- Joins a gearmotor to a rover's side wall and to the wheel's bearing housing, all on one axis.
- Gearhead, inside the wall: 60 mm body; pilot 40 mm in diameter, 3 high; four M5 threads, 10 deep, on a 52 mm circle at 0° and 90°.
- Wall: 11.4 mm thick, with a bore of 66.8 mm in its outer 1.9 mm and 66.3 mm behind that; four M6 threads on an 82 mm circle at 45°; a 5 mm dowel stands out of it, 41 mm above the axis. The gearmotor goes in from outside.
- Bearing housing, outside: 98 mm flange with a recess 66 mm in diameter and 2.2 deep. A ball bearing, 47 mm across, starts 2.1 mm deep in it. Only this part keeps its outer ring from sliding toward the motor, so it must stop that ring but not clamp it. The end of the wheel's axle turns inside this part, with a circlip that sweeps 38.4 mm. The same M6 screws pass through; two M4 screws at 0° and 180°, radius 41, reach 5 mm out of it.
- Torque: 45 N m at peak.
- Splashed mud outside. 150 a year.

Three fits have to share an axis, so this is a lathe piece. The spigot for the housing and the bore for the gearhead's pilot are turned in one chucking; the screw holes follow on the mill. 6061-T6 is ample. At 45 N m each M5 screw sees 45 / (4 × 0.026) = 433 N.

From the motor outward there are three steps: a 66 mm pilot 5 mm long for the wall, a 98 mm plate 6 mm thick, and a 65.95 mm spigot 2 mm high. The spigot stays 0.1 mm short of the bearing's outer ring, so it stops the ring under the wheel's side loads but doesn't clamp it. The 40 mm bore runs right through, and clears the axle's circlip by 0.8 mm.

The M5 heads must not touch the bearing at all. Their seats lie 5.5 mm from the gearhead's face, so the heads end 2.5 mm below the spigot's face. M5 × 14 screws then reach 8.5 mm into the gearhead.

The plate is threaded M4 for the housing's two screws, so the whole drive is one unit before it meets the wall. The dowel's hole has 0.5 mm of play, as it only clocks the motor. Both faces of the plate are bedded in non-setting sealant, to keep the mud out.

The model, in CadQuery:

```python
"""Motor flange. Centres the gearhead, the housing and, in the wall, the whole drive. z runs outward from the gearhead's face; y is up."""

import cadquery as cq

CLEAR = {3: 3.4, 4: 4.5, 5: 5.5, 6: 6.6, 8: 9}
CARTRIDGE_D, CARTRIDGE_PILOT, CARTRIDGE_PCD = 98, 66, 82
PILOT_L = 5
MOTOR_PLATE_T = 6
SPIGOT_L = 2
GEARBOX_PILOT = 40
GEARBOX_PCD = 52
MOTOR_SCREW_BORE, MOTOR_SCREW_SEAT = 9, 5.5
CARTRIDGE_DOWEL, HOUSING_SCREWS = (0, CARTRIDGE_PCD / 2), [(s * CARTRIDGE_PCD / 2, 0) for s in (-1, 1)]

MOTOR_FLANGE_T, SPIGOT_D = PILOT_L + MOTOR_PLATE_T, CARTRIDGE_PILOT - 0.05

pilot = cq.Workplane("XY").circle(CARTRIDGE_PILOT / 2).extrude(PILOT_L).faces("<Z").edges().chamfer(0.8)
plate = (
    cq.Workplane("XY", origin=(0, 0, PILOT_L))
    .circle(CARTRIDGE_D / 2)
    .extrude(MOTOR_PLATE_T)
    .edges("%CIRCLE")
    .chamfer(0.5)
)
spigot = (
    cq.Workplane("XY", origin=(0, 0, MOTOR_FLANGE_T))
    .circle(SPIGOT_D / 2)
    .extrude(SPIGOT_L)
    .faces(">Z")
    .edges()
    .chamfer(0.4)
)
bore = cq.Workplane("XY").circle(GEARBOX_PILOT / 2).extrude(MOTOR_FLANGE_T + SPIGOT_L)

part = (
    plate.union(pilot)
    .union(spigot)
    .cut(bore)
    .faces("<Z")
    .edges(cq.selectors.RadiusNthSelector(0))
    .chamfer(0.5)
    .faces(">Z")
    .edges(cq.selectors.RadiusNthSelector(0))
    .chamfer(0.3)
)

result = (
    part.copyWorkplane(cq.Workplane("XY", origin=(0, 0, MOTOR_FLANGE_T + SPIGOT_L)))
    .polarArray(CARTRIDGE_PCD / 2, 45, 360, 4)
    .hole(CLEAR[6])
    .pushPoints(HOUSING_SCREWS)
    .hole(4)
    .pushPoints([CARTRIDGE_DOWEL])
    .hole(CLEAR[5])
    .polarArray(GEARBOX_PCD / 2, 0, 360, 4)
    .cboreHole(CLEAR[5], MOTOR_SCREW_BORE, MOTOR_FLANGE_T + SPIGOT_L - MOTOR_SCREW_SEAT)
)
```
